Wheels and rollers on a greenhouse robot are keyed to their shafts, and each is kept on by one M10 screw in the shaft's end. This part goes under that screw. A single article must suit both kinds of shaft:

- Drive wheel: bore 25 mm, keyway reaching 15.8 mm from the axis, hub face 54 mm across. The shaft ends 1 mm inside the hub face.
- Rail roller: shaft 20 mm, keyway in the roller reaching 12.8 mm from the axis, hub face 116 mm across. The shaft stands 0.2 mm proud.
- A wedge-lock washer, 16.6 mm across and 2.5 mm thick, lies between this part and the head. The screw is 20 mm long.
- Clamp force about 10 kN.
- It sits in the open, in spray, and is handled at service.
- 300 a year.

The larger bore decides the diameter. The disc must bridge a 25 mm hole and close a keyway that reaches 15.8 mm from the axis. At 36 mm across it covers the keyway by 2 mm and lands 5.5 mm wide on the wheel's hub. On the roller shaft it bears on the proud steel end, so the same disc serves there.

Thickness follows from the clamp, which tries to dish the disc into the 25 mm bore at a lever of 5.6 mm. That makes 10,000 × 5.6/2π = 8.9 N m round the ring, or 119 MPa over its 12.5 × 6 mm section. With 6 mm of disc and 2.5 mm of lock washer, 11.5 mm of the screw remains, and at least 10 mm of it sits in the shaft.

The hole is 11 mm, a normal clearance for M10. Stainless 304 needs no coating, which the lock washer would bite through. A flat disc is quickest from the laser, and tumbling takes off its sharp edges.

The model, in CadQuery:

```python
"""End washer."""

import cadquery as cq

THICK = 6
CLEAR = {3: 3.4, 4: 4.5, 5: 5.5, 6: 6.6, 8: 9, 10: 11, 12: 13.5, 14: 15.5}  # clearance holes, ISO 273


result = cq.Workplane("XY").circle(36 / 2).circle(CLEAR[10] / 2).extrude(THICK)
```
